This rail carries one edge of a palletiser's sliding plate. Measured along it from the column's centre, and up from its underside, eight M8 screws hold its outer face to the carriage at -430, -190, 190 and 310 mm, 34 and 56 mm up. Inside run 35 mm wheels, 10 mm wide, and a 16 mm belt on pulleys with 68 mm flanges, centred 42 mm up at -1,540 and 1,500 mm. A 20 mm drive shaft leaves through the outer face at 1,500 mm and is fitted from the end; its bearing block takes two M6 screws from below at 1,480 and 1,520 mm, 40.5 mm in from the outer face. The belt's 140 mm clamp at 545 mm must be reached from above. The carriage supports the rail only from -475 to 345 mm. Wheels load it with 1.25 kN centred near 880 mm, and a 10 kg gearmotor hangs near 1,310 mm. Sixty a year.

Wheels, belt and pulleys all have to live inside the rail while the plate enters from one side, so the section is a channel open towards the plate. I fold it from 4 mm S235, 110 mm high and 50 mm wide. The pulley flanges reach from 8 to 76 mm up, clear of the 4 mm floor, which also serves as the wheels' track.

The rail runs from -1,609 to 1,544 mm, past both pulleys. A slot 24 mm high, open at the end, lets the 20 mm shaft slide in with 2 mm all round. A window of 160 x 30 mm in the roof reaches the belt clamp, with two holes for a cover's screws.

That window is the weak place: about 20 mm of the roof is left there. With the rail's own weight the moment is about 700 N m on 16.8 cm³, so the stress is 42 MPa. All holes are laser cut flat, before the two bends.

The model, in OpenSCAD:

```openscad
// Far rail.

$fn = 96;

SIDES = [-1, 1];  // the palletiser's two sides; a Y size counts outward from its centre plane, but the part's own y starts at the rail's open edge, RAIL_Y
RAIL_Y = 535;
RAIL_W = 50;
RAIL_H = 110;
RAIL_X = [-1609, 1544];
RAIL_T = 4;
CHEEK_BOLTS = [for (x = [-430, -190, 190, 310], z = [34, 56]) [x, z]];
SERVICE_X = 545;  // the belt's ends are clamped through this window
SERVICE_Y = 554;
SERVICE_L = 160;
SERVICE_W = 30;
SERVICE_LAP = 16;
SERVICE_SCREWS = [for (s = SIDES) [s * (SERVICE_L + SERVICE_LAP) / 2, 0]];
PULLEY_Z = 42;
DRIVE_X = 1500;
BLOCK_SCREWS = 20;
CAP_SCREW_Y = 544.5;
CLEAR_6 = 6.6;  // ISO 273 medium holes
CLEAR_8 = 9;
eps = 0.1;

web = [RAIL_W - RAIL_T, RAIL_W];
floor_z = [0, RAIL_T];
roof = [RAIL_H - RAIL_T, RAIL_H];

function both(size) = [-size, size];

// A rectangle between the limits u and v, with round corners.
module field(u, v, r) {
    offset(r)
        translate([u[0] + r, v[0] + r])
            square([u[1] - u[0] - 2 * r, v[1] - v[0] - 2 * r]);
}

// Extrudes a sketch along an axis, between the limits of span.
// The sketch axes are the other two, in the order x, y, z.
module push(axis, span) {
    length = span[1] - span[0];
    if (axis == "X")
        translate([span[0], 0, 0]) rotate([90, 0, 90]) linear_extrude(length) children();
    else if (axis == "Y")
        translate([0, span[1], 0]) rotate([90, 0, 0]) linear_extrude(length) children();
    else
        translate([0, 0, span[0]]) linear_extrude(length) children();
}

module drill(axis, points, d, span) {
    push(axis, span + both(eps))
        for (p = points) translate(p) circle(d = d);
}

module opening(axis, u, v, r, span) {
    push(axis, span + both(eps)) field(u, v, r);
}

// The section of the folded sheet, open towards y = 0.
module folded() {
    intersection() {
        square([RAIL_W, RAIL_H]);
        difference() {
            field([-RAIL_W, RAIL_W], [0, RAIL_H], 2 * RAIL_T);
            field([-2 * RAIL_W, web[0]], [floor_z[1], roof[0]], RAIL_T);
        }
    }
}

difference() {
    push("X", RAIL_X) folded();
    drill("Y", CHEEK_BOLTS, CLEAR_8, web);
    drill("Z", [for (x = both(BLOCK_SCREWS)) [DRIVE_X + x, CAP_SCREW_Y - RAIL_Y]], CLEAR_6, floor_z);
    opening("Z", [for (x = both(SERVICE_L / 2)) SERVICE_X + x],
            [for (y = both(SERVICE_W / 2)) SERVICE_Y - RAIL_Y + y], 4, roof);
    drill("Z", [for (p = SERVICE_SCREWS) p + [SERVICE_X, SERVICE_Y - RAIL_Y]], 4, roof);
    opening("Y", [DRIVE_X - 12, RAIL_X[1] + 20], [PULLEY_Z - 12, PULLEY_Z + 12], 11.9, web);  // the drive shaft slides in
}
```
